This part carries the right front wheel's leaf spring under a robot's body. x is forward, y left, z up, from the floor under the middle axle.

Above: a flat face at z = 233, with M8 screws at x = 134 and 182, y = -236.5 and -253.5, reaching 13 mm down, and 6 mm dowels at x = 145 and 171, y = -245. Below: the spring's root, its top at z = 88, x = 145 to 171, y = -232 to -282, with M8 screws at x = 157, y = -244 and -270, and 4 mm dowels at x = 150.5, y = -237 and -277.

A rubber buffer, 25 mm across with an M6 stud, hangs over the axle from x = 282, y = -257, z = 142.5, tilted 9° to meet it squarely. Outboard of y = -265 the body's skirt comes down to z = 203, with an arch at x = 158 that peaks at z = 231.

Worst blow: 1,250 N upward at the wheel, x = 290, y = -325. Salt spray; 100 a year.

The blow acts 132 mm ahead of the screws' centre, so the joint above sees 1,250 N × 0.132 m = 165 N m, and a twist as well because the wheel stands outboard. One solid piece suits that better than welded plates. I mill it from 6061-T6 in two set-ups on a five-axis machine and powder-coat it.

It is 54 mm wide, from y = -228 to -282, to cover the spring. The mounting pad, 70 mm long, takes only the inboard 34 mm, which keeps it inside the skirt. Further out, a rounded head follows the arch with 3 mm to spare.

An arm reaches forward over the axle to carry the buffer, and its underside is tilted by the same 9°. The M8 threads are 17 mm deep above and 19 below; the upper screws engage by 13 mm, over one and a half diameters. Dowels fix the wheel's direction. A 50 mm pocket from inboard, 42 mm deep, saves weight and leaves a 12 mm outer wall.

CAD program (CadQuery, mm):

```python
"""Right hanger."""

import math
import cadquery as cq

TYRE_D = 200
AXLE_PITCH = 290
AXLE_Z = TYRE_D / 2
AXLE_FLATS = 13
REACH = AXLE_PITCH / 2
LEAF_Y, LEAF_Z, LEAF_W, LEAF_T, LEAVES = 257, 88, 50, 1.9, 5
ROOT_L = 26
CLAMP_L = 46
CLAMP_T = 7.94
ROOT_BOLTS = [(12, -13), (12, 13)]
ROOT_DOWELS = [(5.5, -20), (5.5, 20)]
DOWEL_L = {4: 12, 6: 28, 8: 20}
LEAF_DOWEL_OUT = 4
SHIM_T = 0.38
PACK_Z = LEAF_Z - LEAVES * LEAF_T - SHIM_T
CLAMP_TOP = AXLE_Z + AXLE_FLATS / 2 + CLAMP_T
FLEX_X = ROOT_L + (REACH - CLAMP_L / 2 - ROOT_L) / 3
FLEX_Z = (LEAF_Z + PACK_Z) / 2
TOUCH = 9
BUFFER_D = 25
BUFFER_H = 15
BUFFER_ARM = 14
HANGER_X = REACH + ROOT_L / 2
ARM_OUT = LEAF_Y + LEAF_W / 2
ARM_STEP = 262
HANGER_IN = 228
POCKET_DEPTH = 42
HANGER_POCKET = (8, 170, 50)
Z_TUCK = 190
NOTCH_APEX, NOTCH_ANGLE, NOTCH_R = 246, 48, 42
Z_DECK = 238
PAN_T = 5
BOLT_X = 24
HANGER_BOLTS_Y = (236.5, 253.5)
HANGER_DOWELS = [(-13, 245), (13, 245)]
HANGER_DOWEL_OUT = 14
COARSE = {3: 0.5, 4: 0.7, 5: 0.8, 6: 1, 8: 1.25, 12: 1.75}
CUTTER_R = 10


def sin(degrees):
    return math.sin(math.radians(degrees))


def tan(degrees):
    return math.tan(math.radians(degrees))


AXLE_BUFFER = (
    cq.Location((FLEX_X, 0, FLEX_Z))
    * cq.Location((0, 0, 0), (0, 1, 0), -TOUCH)
    * cq.Location((REACH - FLEX_X, 0, CLAMP_TOP - FLEX_Z + BUFFER_H))
    * cq.Location((0, 0, 0), (1, 0, 0), 180)
)  # from the spring's root
FRONT_BUFFER = cq.Location((REACH, -LEAF_Y, 0)) * AXLE_BUFFER


def hole(d, depth):
    """A plain hole that goes down from the origin."""
    return cq.Workplane("XY").circle(d / 2).extrude(-depth)


def drilled(d, depth):
    """A blind hole that ends in the drill's point."""
    return (
        cq.Workplane("XZ")
        .polyline([(0, 0), (d / 2, 0), (d / 2, -depth), (0, -depth - d / 2 / tan(59))])
        .close()
        .revolve(360, (0, 0, 0), (0, 1, 0))
    )


def tap_drill(d):
    return round(d - COARSE[d] + 0.01, 1)


def tapped(d, depth):
    """A blind tapped hole, drilled three pitches deeper than the thread."""
    return hole(d, depth).union(drilled(tap_drill(d), depth + 3 * COARSE[d]))


def dowel_seat(d, out):
    """A reamed hole for a dowel that stands out so far."""
    depth = DOWEL_L[d] - out + 2
    return hole(d, depth).union(drilled(d - 0.2, depth))


def outline(points):
    """A polygon; a third number rounds that corner."""
    corners = [p[:2] for p in points]
    sketch = cq.Sketch().polygon(corners + corners[:1])
    for x, y, *radius in points:
        if radius:
            nearest = cq.selectors.NearestToPointSelector((x, y, 0))
            sketch = sketch.reset().vertices(nearest).fillet(radius[0])
    return sketch.reset()


def notch(x, less=0):
    """The arch in the skirt over a spring's root."""
    apex = NOTCH_APEX - less / sin(NOTCH_ANGLE)
    half = (apex - Z_TUCK) * tan(NOTCH_ANGLE)
    return [(x - half, Z_TUCK), (x + half, Z_TUCK), (x, apex, NOTCH_R - less)]


def buffer_arm(buffer):
    """The end of an arm over an axle, in x and z: the two corners of its tip."""
    tip = BUFFER_D / 2 + 3
    return [
        (buffer * cq.Location((x, 0, z))).toTuple()[0][::2]
        for x, z in ((tip, 0), (tip - 4, -BUFFER_ARM))
    ]


def hanger_outline():
    """From the side: the head that shows in the skirt's notch, the arm that carries the buffer, the post over the spring."""
    (rear, _), (front, _), head = notch(HANGER_X, 3)
    tip, top = buffer_arm(FRONT_BUFFER)
    return [
        (REACH, LEAF_Z),
        (REACH + ROOT_L, LEAF_Z),
        (REACH + ROOT_L, tip[1] - (tip[0] - REACH - ROOT_L) * tan(TOUCH), 12),
        (*tip, 2),
        (*top, 6),
        (front + 20, Z_TUCK - 20 / tan(NOTCH_ANGLE), 30),
        head,
        (rear + 6, Z_TUCK + 6 / tan(NOTCH_ANGLE), 10),
        (REACH, 140, 30),
    ]


def padded_outline():
    """The hanger's outline with the pad under the deck in place of the head's tip."""
    points = hanger_outline()
    shoulder = points[6][1] - 35 / tan(NOTCH_ANGLE)
    points[6:7] = [
        (HANGER_X + 35, shoulder, CUTTER_R),
        (HANGER_X + 35, Z_DECK - PAN_T),
        (HANGER_X - 35, Z_DECK - PAN_T),
        (HANGER_X - 35, shoulder, CUTTER_R),
    ]
    return points


x, z, d = HANGER_POCKET
part = (
    cq.Workplane("XZ", origin=(0, -HANGER_IN, 0))
    .placeSketch(outline(padded_outline()))
    .extrude(ARM_STEP - HANGER_IN)
)
arm = (
    cq.Workplane("XZ", origin=(0, -ARM_STEP, 0))
    .placeSketch(outline(hanger_outline()))
    .extrude(ARM_OUT - ARM_STEP)
)
pocket = (
    cq.Workplane("XZ", origin=(HANGER_X + x, -HANGER_IN, z))
    .circle(d / 2)
    .extrude(POCKET_DEPTH)
)
part = part.union(arm).cut(pocket)

# Down from the pad
bolt = tapped(8, 17)
for u in (-BOLT_X, BOLT_X):
    for y in HANGER_BOLTS_Y:
        part = part.cut(bolt.translate((HANGER_X + u, -y, Z_DECK - PAN_T)))
dowel = dowel_seat(6, HANGER_DOWEL_OUT)
for u, y in HANGER_DOWELS:
    part = part.cut(dowel.translate((HANGER_X + u, -y, Z_DECK - PAN_T)))

# Up from the spring's root
bolt = tapped(8, 19).rotate((0, 0, 0), (1, 0, 0), 180)
for u, v in ROOT_BOLTS:
    part = part.cut(bolt.translate((REACH + u, -LEAF_Y - v, LEAF_Z)))
dowel = dowel_seat(4, LEAF_DOWEL_OUT).rotate((0, 0, 0), (1, 0, 0), 180)
for u, v in ROOT_DOWELS:
    part = part.cut(dowel.translate((REACH + u, -LEAF_Y - v, LEAF_Z)))

# The buffer's screw
part = part.cut(cq.Workplane(obj=hole(6, 30).val().moved(FRONT_BUFFER)))

result = part
```
